A 200 litre acrylic tank is filled and emptied over its rim, and this loose part on its floor is where the pump's pipe plugs in. It should draw the tank nearly dry, and fill it without a jet that splashes.

The floor is flat and 615 wide between the side walls. The pipe is 32 mm outside and comes straight down in the front right corner, 25.5 from both the right and the front wall. It is pushed in and pulled out by hand, and must not suck air at the joint. The pump moves 10 litres a minute either way. The pipe holds the part down while pumping, and it is lifted out before the tank is used. One for each tank, 100 a year.

The tank's floor can be one side of the duct, so the part is a bar that is open below. I rout it from 20 mm cast acrylic, from both sides. Acrylic sinks, and it is gentler on an acrylic floor than steel.

The bar is 22 wide and runs 510 to the left from the pipe. Its channel is 16 × 11, so 10 litres a minute flow at about 0.95 m/s. Three gaps in the rear wall, each 40 × 2, spread the flow along the floor at about 0.7 m/s. Being only 2 high, they go on drawing water until little is left.

At the right end is a boss 48 square, which clears both walls by 1.5. The pipe enters a 32.3 mm bore, 7 deep, and stops on a 28 mm shoulder. A groove in the bore holds a 32 × 2 O-ring, squeezed by 0.3.

CAD program (FreeCAD, mm):

```python
"""Suction duct. The tank is filled and emptied through it: the pump's pipe plugs into the socket, the floor closes the channel, and the water passes by low gaps in its back."""

import FreeCAD as App
import Part
from FreeCAD import Vector

duct_l = 510
duct_w = 22
duct_t = 20
duct_boss = 48
duct_wall, duct_h, duct_chamber, duct_gap, duct_inlets = 3, 11, 38, (40, 2), (-470, -320, -170)
pipe_bore, pipe_stop, pipe_groove, pipe_ring_z = 32.3, (28, 13), (35.4, 2.7), 16.5  # for the pump's 32 mm pipe, and O-ring 32 x 2
Z = Vector(0, 0, 1)


def span(size, middle=0):
    return middle - size / 2, middle + size / 2


def block(xs, ys, zs, r=0):
    """A rectangular block, with corners of radius r along Z."""
    box = Part.makeBox(xs[1] - xs[0], ys[1] - ys[0], zs[1] - zs[0], Vector(xs[0], ys[0], zs[0]))
    if r:
        uprights = [e for e in box.Edges if e.BoundBox.XLength < 0.001 and e.BoundBox.YLength < 0.001]
        box = box.makeFillet(r, uprights)
    return box


def hole(d, point, way, depth, lead=0):
    """A hole from point along way, with a lead-in chamfer at its mouth."""
    tool = Part.makeCylinder(d / 2, depth, point, way)
    if lead:
        tool = tool.fuse(Part.makeCone(d / 2 + lead, d / 2, lead, point, way))
    return tool


edge = -duct_boss / 2
part = block((-duct_l, 0), (edge, edge + duct_w), (0, duct_t), 2)
part = part.fuse(block(span(duct_boss), span(duct_boss), (0, duct_t), 8)).removeSplitter()
inner_corner = Vector(edge, edge + duct_w, duct_t / 2)
part = part.makeFillet(6, [e for e in part.Edges if e.CenterOfMass.distanceToPoint(inner_corner) < 0.01])

cuts = [
    block((duct_wall - duct_l, 0), (edge + duct_wall, edge + duct_w - duct_wall), (0, duct_h), 5),
    hole(duct_chamber, Vector(0, 0, 0), Z, duct_h),
]
for x in duct_inlets:
    cuts.append(block(span(duct_gap[0], x), (edge + duct_w / 2, 0), (0, duct_gap[1])))
cuts += [
    hole(pipe_stop[0], Vector(0, 0, 0), Z, duct_t),
    hole(pipe_bore, Vector(0, 0, duct_t), Vector(0, 0, -1), duct_t - pipe_stop[1], 0.5),
    hole(pipe_groove[0], Vector(0, 0, pipe_ring_z - pipe_groove[1] / 2), Z, pipe_groove[1]),
]
for tool in cuts:
    part = part.cut(tool)

result = part.removeSplitter()
Part.show(result)
```
